- A technician pulls this to release and withdraw one optical module from a full row.
- Datum (mm): midway between two upright steel ears, at the centre of their hole patterns; x points into the module, z towards its underside.
- Ears: 0.3 thick, 5.3 high, middle planes y=±8.275, front ends x=−2.6; each has four Ø1.5 holes at 2.3 pitch. Behind x=2.7 they bend outward.
- Module nose between the ears: y=±6.9 above z=−2.85 (nothing below that), widening to ±8.3 above z=4.05; a full-width wall begins at x=3.8.
- Neighbouring modules: 19 pitch.
- Fibre plugs leave the nose between the ears; their boots end at x=−40.5.
- Rack door: nothing beyond x=−74.
- Pull: up to 30 N, straight out, bare fingers.
- Indoors, 0 to 70 °C.
- 100,000 a year.

Fingers can't get between modules 19 mm apart, so the grip has to lie beyond the plug boots. The finger pad starts at x = −43 and ends at −56.9. It is a 1.4 mm web inside a thicker rim, 18.3 mm wide. Two arms run back beside the plugs to the ears, over one wave 2.6 mm high.

The material is TPU, which bends aside when a plug is handled. It is moulded directly over the ears, so no clip has to fit in the narrow gap to the neighbour. The plastic runs through the four holes: 15 N on 4 x 1.77 mm² is about 2 MPa, but the arm pulls 5.75 mm to one side of the holes' centre. That adds 86 N mm, or 13 N on each hole at a radius of 1.63 mm, so the worst hole carries 16 N: about 9 MPa if it shears on one side only, 4.6 MPa on both. The cheek holds it on both sides, and a TPU with a tensile strength of 30 MPa bears that, with less to spare at 70 °C. The arms are 2.8 x 3 mm with round corners, and see about 2 MPa in tension, plus bending at the wave.

The cheeks round the ears lie between y = 7.2 and 9.2. That clears the nose by 0.3 mm and keeps the width at 18.4 mm. Their faces have draft, and a 1.5 mm blend leads into each arm.

CAD program (CadQuery, mm):

```python
"""Pull tab. A loop with a finger pad, moulded by its two cheeks over the slider's ears; the finished solid's origin lies between the ears.

The numbers below count from another point, at x = 61.8 and z = -4.25 from there; the last line moves the solid.
"""

from math import atan2, cos, radians, sin, tan
import cadquery as cq

WIDTH, HEIGHT = 18.35, 8.5
SHOULDER_X = -48.2
PORT_DRAFT = 0.6
DRAFT = 1
PLAY = 0.1
SHEET = 0.3
BEND_R = 4 * SHEET
ARM_Y, ARM_Z, ARM_H = (WIDTH - SHEET) / 2, HEIGHT / 2, 5.3  # y: middle of the strip
JOG_X, JOG, JOG_RUN = -57.5, 0.75, 1.2
EAR_X, EAR_HOLE_X, EAR_HOLE_D, EAR_HOLE_PITCH = -64.4, -61.8, 1.5, 2.3  # four holes key each cheek
RIM_Y, RIM_Z, RIM_W, RIM_H, RIM_R = 7.75, -1.5, 2.8, 3, 1.2
WAVE_XS, WAVE_H = (-81, -97, -112), 2.6  # foot, crest, foot
LOOP_X, LOOP_R, WEB_X, WEB_T, WEB_R = -117.3, 4.2, -104.8, 1.4, 1
CHEEK_XS, CHEEK_YS, CHEEK_Z, CHEEK_R, CHEEK_BLEND = (-65.6, -58.7), (7.2, 9.2), 8, 0.6, 1.5


def make_ear():
    """The end of one slider arm, up to the bend where it leaves the cheek."""
    inner_r, outer_r = BEND_R, BEND_R + SHEET
    middle_r = BEND_R + SHEET / 2
    bend = atan2(JOG, JOG_RUN)
    bend_x = JOG_X - JOG_RUN - middle_r * tan(bend / 2)
    bend_y = ARM_Y - JOG + middle_r

    def on_bend(r, angle):
        return bend_x + r * sin(angle), bend_y - r * cos(angle)

    ear = (
        cq.Workplane("XY", origin=(0, 0, ARM_Z - ARM_H / 2))
        .moveTo(EAR_X, bend_y - outer_r)
        .lineTo(*on_bend(outer_r, 0))
        .threePointArc(on_bend(outer_r, bend / 2), on_bend(outer_r, bend))
        .lineTo(*on_bend(inner_r, bend))
        .threePointArc(on_bend(inner_r, bend / 2), on_bend(inner_r, 0))
        .lineTo(EAR_X, bend_y - inner_r)
        .close()
        .extrude(ARM_H)
    )
    holes = (
        cq.Workplane("XZ", origin=(EAR_HOLE_X, WIDTH / 2, ARM_Z))
        .rarray(EAR_HOLE_PITCH, EAR_HOLE_PITCH, 2, 2)
        .circle(EAR_HOLE_D / 2)
        .extrude(WIDTH / 2)
    )
    return ear.cut(holes)


def wave(start_x, end_x, rise=0):
    """The pull tab's middle line in x and z: straight, over one wave of four arcs, straight."""
    foot_x, crest_x, toe_x = WAVE_XS
    z = RIM_Z + rise
    return (
        cq.Workplane("XZ", origin=(0, RIM_Y, 0))
        .moveTo(start_x, z)
        .lineTo(foot_x, z)
        .tangentArcPoint(((foot_x + crest_x) / 2, z + WAVE_H / 2), relative=False)
        .tangentArcPoint((crest_x, z + WAVE_H), relative=False)
        .tangentArcPoint(((crest_x + toe_x) / 2, z + WAVE_H / 2), relative=False)
        .tangentArcPoint((toe_x, z), relative=False)
        .lineTo(end_x, z)
    )


def below_wave(start_x, end_x, floor_z, rise=0):
    """All that lies between the middle line and a floor, from rim to rim."""
    return (
        wave(start_x, end_x, rise)
        .lineTo(end_x, floor_z)
        .lineTo(start_x, floor_z)
        .close()
        .extrude(2 * RIM_Y)
    )


def make_cheek():
    """The flat root of one arm, with a blend into the arm's top."""
    foot_z, blend_z = RIM_Z - RIM_H / 2 - PLAY, RIM_Z + RIM_H / 2 - 2 * PLAY
    lean = (CHEEK_Z - ARM_Z) * tan(radians(2 * DRAFT))
    view = (
        cq.Workplane("XZ")
        .polyline([
            (CHEEK_XS[0] - CHEEK_BLEND - 2 * RIM_R, RIM_Z), (CHEEK_XS[0], foot_z), (CHEEK_XS[1] - lean, foot_z), (CHEEK_XS[1], ARM_Z),
            (CHEEK_XS[1] - lean, CHEEK_Z), (CHEEK_XS[0] + lean, CHEEK_Z), (CHEEK_XS[0], blend_z)])
        .close()
        .extrude(-WIDTH)
    )
    view = view.edges("|Y").edges(cq.selectors.NearestToPointSelector((CHEEK_XS[0], WIDTH / 2, blend_z))).fillet(CHEEK_BLEND)
    view = view.edges("|Y").edges("<X").fillet(CHEEK_R + PLAY)
    view = view.edges("|Y").edges(">Z or <Z").fillet(RIM_R)
    slab = (
        cq.Workplane("XY", origin=((WEB_X + SHOULDER_X) / 2, sum(CHEEK_YS) / 2, foot_z))
        .rect(SHOULDER_X - WEB_X, CHEEK_YS[1] - CHEEK_YS[0])
        .extrude(CHEEK_Z - foot_z, taper=PORT_DRAFT)
    )
    return view.intersect(slab).faces(">Y or <Y").edges().fillet(CHEEK_R)


moulded_over = True

root_x = CHEEK_XS[1] - 2 * CHEEK_R

# The web, a wavy sheet that fills the loop's end
plan = (
    cq.Workplane("XY")
    .box(WEB_X + WEB_R - LOOP_X, 2 * RIM_Y, 2 * HEIGHT, centered=(False, True, True))
    .edges("|Z and <X")
    .fillet(LOOP_R)
    .translate((LOOP_X, 0, 0))
)
opening = (
    cq.Workplane("XY")
    .box(RIM_Y, 2 * (RIM_Y + PLAY) - RIM_W, 2 * HEIGHT, centered=(False, True, True))
    .edges("|Z")
    .fillet(WEB_R)
    .translate((WEB_X, 0, 0))
)
web = (
    below_wave(root_x, LOOP_X, -HEIGHT, WEB_T / 2)
    .cut(below_wave(root_x, LOOP_X, -HEIGHT, -WEB_T / 2))
    .intersect(plan.cut(opening))
)

# The rim: two wavy arms, joined by a flat bow
rim_section = cq.Sketch().rect(RIM_W, RIM_H).vertices().fillet(RIM_R)
bow_x, bow_y = LOOP_X + LOOP_R, RIM_Y - LOOP_R
bow_mid = LOOP_R * cos(radians(45))
arm = (
    cq.Workplane("YZ", origin=(root_x, RIM_Y, RIM_Z))
    .placeSketch(rim_section)
    .sweep(wave(root_x, bow_x), transition="transformed")
)
bow_path = (
    cq.Workplane("XY", origin=(0, 0, RIM_Z))
    .moveTo(bow_x, RIM_Y)
    .threePointArc((bow_x - bow_mid, bow_y + bow_mid), (LOOP_X, bow_y))
    .lineTo(LOOP_X, -bow_y)
    .threePointArc((bow_x - bow_mid, -bow_y - bow_mid), (bow_x, -RIM_Y))
)
bow = (
    cq.Workplane("YZ", origin=(bow_x, RIM_Y, RIM_Z))
    .placeSketch(rim_section)
    .sweep(bow_path, transition="transformed")
)
rim = bow.union(arm).union(arm.mirror("XZ"))

cheek = make_cheek()
tab = web.union(rim).union(cheek).union(cheek.mirror("XZ"))
if moulded_over:
    ear = make_ear()
    tab = tab.cut(ear).cut(ear.mirror("XZ"))

result = tab.translate((-EAR_HOLE_X, 0, -ARM_Z))
```
